A servo beside a patrol robot's hollow neck shaft turns its head, and this part brings the drive to the shaft. Measured down from the lower neck bearing's underside, the 25 mm shaft ends at 28 mm and has two flats, 11.5 mm from its axis, from 11 mm to its end, facing 45° to each side of the turn's middle; the bearing's inner ring, 28.8 mm across, must be held up through a 33 mm opening in the deck, without touching the outer ring, which starts at 29.3 mm. The servo's pinion (40 teeth, module 1, 20°) stands 50.1 mm away with teeth from 18.2 to 27.7 mm down, and gives 3.2 N m when blocked. Two fixed 6 mm pins, at 24 mm radius and 99.4° to each side of the middle, hang to 14 mm down and must stop the turn at 85°; 100 a year, indoors.

The centre distance settles the teeth: 60 with the pinion's 40 make 50 mm, and the last 0.1 mm is play. Blocked, the servo puts 4.8 N m on this gear, or 160 N at its 30 mm pitch radius. On 8 mm wide teeth that is about 48 MPa, easy for 6061-T6 aluminium, which is turned, hobbed and then drilled.

Above the teeth a 38 mm hub, 14 mm long, gives thread length for two M4 set screws. They bear on the shaft's flats, so torque does not rest on friction. A 28.5 mm nose passes the deck's opening and meets the inner ring alone, which keeps the shaft from lifting out.

For the end stop, a 5.97 mm hole goes through the rim at 24 mm radius and holds a pressed-in 6 mm pin, which takes 200 N at the stop. The hub is kept small enough for the fixed pins to pass it with 2 mm to spare.

CAD program (build123d, mm):

```python
"""Neck gear. z runs up from the teeth's lower face, 27.66 mm below the bearing's underside; the turn's middle is at 180 degrees, on -x."""

import math
from build123d import *

FRAME_T = 2.66
EDGE = 0.5  # lead-in on turned pieces
SHOULDER_DECK_Z = 1160
PIN_D = 6
PIN_BORE = PIN_D - 0.03  # reamed under size, for a press fit
NECK_PIN_R = 24
GEAR_MODULE = 1
GEAR_TEETH = 60
GEAR_W = 8
BACKLASH = 0.1
HORN_FACE = 17
GEAR_Z = SHOULDER_DECK_Z - FRAME_T - HORN_FACE - GEAR_W
GEAR_SCREW_Z = 12
NECK_FLATS = (135, 225)
NECK_FLAT = 11.5
NECK_GEAR = [(GEAR_MODULE * (GEAR_TEETH + 2), GEAR_W), (38, 14), (28.5, SHOULDER_DECK_Z - GEAR_Z - GEAR_W - 14)], [(25, SHOULDER_DECK_Z - GEAR_Z)]
UP = (0, 0, 1)
OUT = (1, 0, 0)
UNDER = (Align.CENTER, Align.CENTER, Align.MAX)


def facing(way, points):
    """Places at these points, with their z along way."""
    return [Location(Plane(p, x_dir=UP if way[0] else OUT, z_dir=way)) for p in points]


def level(z, points, way=UP):
    return facing(way, [(x, y, z) for x, y in points])


def raised(places, by):
    return [p * Pos(0, 0, by) for p in places]


def polar(radius, *degrees):
    return [(radius * math.cos(math.radians(a)), radius * math.sin(math.radians(a))) for a in degrees or (45, 135, 225, 315)]


def holes(d, depth, places):
    with Locations(*places):
        Cylinder(d / 2, depth, align=UNDER, mode=Mode.SUBTRACT)


def contour(steps, way):
    """(diameter, z) along turned steps, outside (way 1) or inside (-1), with each standing edge broken."""
    points, z = [], 0
    for k, (d, length) in enumerate(steps):
        start, end = [not 0 <= n < len(steps) or way * (d - steps[n][0]) > 0 for n in (k - 1, k + 1)]
        points += [(d - 2 * way * EDGE, z), (d, z + EDGE)] if start else [(d, z)]
        z += length
        points += [(d, z - EDGE), (d - 2 * way * EDGE, z)] if end else [(d, z)]
    return points


def length_of(steps):
    return sum(length for _, length in steps[0])


def turned(steps):
    """The half section of a turned piece."""
    inside = contour(steps[1], -1) or [(0, 0), (0, length_of(steps))]
    with BuildSketch(Plane.XZ) as section:
        Polygon(*[(d / 2, z) for d, z in contour(steps[0], 1) + inside[::-1]], align=None)
    return section.sketch


def tooth_gaps(teeth):
    """The gaps of an involute gear of 20 degrees, with a tooth on +x."""
    pitch = GEAR_MODULE * teeth / 2
    base, root, tip = pitch * math.cos(math.radians(20)), pitch - 1.25 * GEAR_MODULE, pitch + 1.2 * GEAR_MODULE

    def involute(r):
        a = math.acos(min(base / r, 1))
        return math.tan(a) - a

    half = (math.pi * GEAR_MODULE / 2 + BACKLASH) / 2 / pitch - involute(pitch)
    flank = [polar(r, math.degrees(half + involute(r)))[0] for r in (root + 0.3, pitch, tip)]
    foot = (root, flank[0][1] - 0.25)
    with BuildSketch() as gap:
        with BuildLine():
            ThreePointArc(*flank)
            Polyline(flank[0], foot, (root, 0))
            Line(flank[2], (flank[2][0], 0))
            mirror(about=Plane.XZ)
        make_face()
    with BuildSketch() as gaps:
        with PolarLocations(0, teeth, start_angle=180 / teeth):
            add(gap.sketch)
    return gaps.sketch


GEAR_SET_SCREWS = [Rot(0, 0, a) * facing(OUT, [(NECK_FLAT + 6, 0, GEAR_SCREW_Z)])[0] for a in NECK_FLATS]

with BuildPart() as gear:
    revolve(turned(NECK_GEAR))
    extrude(tooth_gaps(GEAR_TEETH), GEAR_W, dir=UP, mode=Mode.SUBTRACT)
    holes(PIN_BORE, GEAR_W, level(GEAR_W, polar(NECK_PIN_R, 180)))
    holes(4, 10, raised(GEAR_SET_SCREWS, 2))

result = gear.part
```
